In one jaw of a timber grab, three curved tines carry the logs. This is the middle one. Dimensions are from the jaw's pivot axis, with the jaw open: outward, then up or down.

- It is fixed to a cross tube 90 mm in diameter, 107 out and 56 up.
- Its tip stands 453 out and 540 down.
- Two 15 mm webs meet its flanks, one on each side. They lie in a plane through the tube's axis that falls outward at 33.5 degrees, and reach 318 mm from that axis.
- Trunks up to 550 mm across should lie in its hollow.
- Worst load: 22.4 kN at the tip, square to the line from pivot to tip, when this tine alone meets an obstacle.
- The tip scrapes over soil, stone and concrete.
- 150 a year.

The tip has to resist both scraping and bending, so I use 450 HB wear plate, plasma cut in one piece. No separate point is needed.

The hollow has a 295 mm radius, which takes a 550 mm trunk. The back has a 343 mm radius about a higher centre, so the tine tapers toward the tip as the bending moment does. From there the back runs straight up to the tube.

The weakest section is the neck beside the tube, 76 mm deep. The tip load acts on it with an arm of about 600 mm: 22.4 x 0.6 = 13.4 kN m. At 30 mm thick that is 465 MPa if the webs give no help, against a yield of roughly 1,200 for this plate.

The upper end is a saddle that wraps about 165 degrees of the tube, with 0.2 mm of fit-up gap. That gives 130 mm of seam on each face.

The model, in CadQuery:

```python
"""Middle tine."""

import math
import cadquery as cq

OPENING = 1524
PIVOT_X, PIVOT_Z = 315, 540
TUBE_AT = (107, 56)
FIT_UP = 0.2                            # gap between cut plates that are welded
MIDDLE_T = 30
TUBE_D = 90
TIP_X, TIP_R = OPENING / 2 - PIVOT_X, 3
TIP = [(TIP_X + TIP_R, TIP_R - PIVOT_Z, TIP_R), (TIP_X + 14, TIP_R - PIVOT_Z, TIP_R)]
MIDDLE_TIP = [(x + 6, y, r) for x, y, r in TIP]  # set back, to pass the other jaw's tube
BACK = (183, -340, 343)
MIDDLE_TINE = [(107, 30, 0), (143, -41, -40), (262, -80, 60), (165, -428, -295), *MIDDLE_TIP, BACK, (118, 76, 32), (99, 103, 2), (97, 80, 0)]


def outline(rows):
    """The closed wire around a row of circles, joined by their tangents."""
    ways = [math.atan2(b[1] - a[1], b[0] - a[0]) - math.asin((b[2] - a[2]) / math.dist(a[:2], b[:2])) for a, b in zip(rows, rows[1:] + rows[:1])]
    on = lambda row, way: (row[0] + row[2] * math.sin(way), row[1] - row[2] * math.cos(way))
    profile = cq.Workplane("XY").moveTo(*on(rows[0], ways[-1]))
    for k, row in enumerate(rows):
        before, after = ways[k - 1], ways[k]
        if row[2]:
            turn = (after - before) % math.tau if row[2] > 0 else -((before - after) % math.tau)
            profile = profile.threePointArc(on(row, before + turn / 2), on(row, after))
        profile = profile.lineTo(*on(rows[(k + 1) % len(rows)], after))
    return profile.close()


SADDLE_D = TUBE_D + 2 * FIT_UP

saddle = cq.Workplane("XY").center(*TUBE_AT).circle(SADDLE_D / 2).extrude(MIDDLE_T / 2, both=True)

result = outline(MIDDLE_TINE).extrude(MIDDLE_T / 2, both=True).cut(saddle)
```
